We need the conductor that brings the inner end of a foil winding out of a transformer coil: 577 A continuously, 12.8 kA for 0.5 s, in oil.

Positions are outward from the coil's axis, and upward from the coil's foot:
- The aluminium foil is 0.8 thick and stands from 20 to 480. Its inner end lies on a paper tube of radius 93, and is to be joined over its full height. The next turns press on the conductor from outside through 0.5 mm of pressboard.
- The coil ends at 500. The winding's other conductor crosses above it, with its top at 519.
- An earthed steel clamp reaches out to 139.5, from 550 to 650. It is a channel, open toward the link, with flanges 6.35 thick. It may settle by 6.
- A flat copper link, 50 wide, bolts on at 160, with M12 bolts at 580 and 620. A wooden beam lies above 650.

Leave at least 5 mm of oil to the clamp when it has settled. Twelve hundred a year.

The bar has to collect current along the whole foil, pass between another conductor and a clamp, and end in a bolted joint. I make it of aluminium 1350, which conducts well and can be welded to aluminium foil. It is bought as round-edged busbar, bent on the flat and drilled.

The section is 50.8 x 7.94, about 396 mm², so it carries 577 / 396 = 1.5 A/mm². Its edges have a 3 mm radius, because the next turns are drawn tight over them and a sharp corner would cut the pressboard.

It starts at 20, level with the foil's lower edge. Two bends of 12 mm inside radius take it outward at a height of 534. There it has 11 mm to the conductor below and 12 to the clamp, or 6 once that has settled. The upper leg passes the clamp's edge by 12.6 mm. The link's nuts and washers stand 13.3 behind the leg, so nuts and bolt ends reach into the clamp's open side; there the nuts have 13 mm to its flanges, or 7 once it has settled.

The outer face ends at 160 against the link. Two 13.5 holes, 20 and 60 from the top, take the bolts.

The model, in build123d:

```python
"""Start bar."""

from build123d import *

FOIL_W = 460
FOIL_T = 0.8
CLEAR = {6: 6.6, 8: 9, 10: 11, 12: 13.5, 16: 17.5, 20: 21}
CORE_Z = 505
COIL_H = 500
COIL_Z = CORE_Z - COIL_H / 2
FOIL_EDGE = (COIL_H - FOIL_W) / 2  # end ring and paper margin
LV_IN = 93
BAR_T = 7.94
BAR_R = 12
BAR_END = 20
BAR_HOLE_PITCH = 40
START_RUN_Z = 789
START_TOP = 895
COIL_BAR_W = 50.8
BAR_EDGE_R = 3
START_X = LV_IN + FOIL_T
LINK_X = 160
START_PATH = [(START_X + BAR_T / 2, FOIL_EDGE), (START_X + BAR_T / 2, START_RUN_Z - COIL_Z), (LINK_X - BAR_T / 2, START_RUN_Z - COIL_Z), (LINK_X - BAR_T / 2, START_TOP - COIL_Z)]
LINK_BOLT_ZS = [START_TOP - BAR_END - BAR_HOLE_PITCH, START_TOP - BAR_END]


def coil_bar(path):
    """Round-edged busbar, bent on the flat through the corners (x, z) of its middle line. The foil's end is welded to the face that looks away from the winding."""
    x, z = path[0]
    with BuildPart() as part:
        with BuildLine(Plane.XZ):
            FilletPolyline(*path, radius=BAR_R + BAR_T / 2)
        with BuildSketch(Plane.XY.offset(z)):
            with Locations((x, 0)):
                RectangleRounded(BAR_T, COIL_BAR_W, BAR_EDGE_R)
        sweep()
    return part.part


with BuildPart() as part:
    add(coil_bar(START_PATH))
    with Locations(Plane.YZ), Locations(*[(0, z - COIL_Z) for z in LINK_BOLT_ZS]):
        Hole(CLEAR[12] / 2)

result = part.part
```
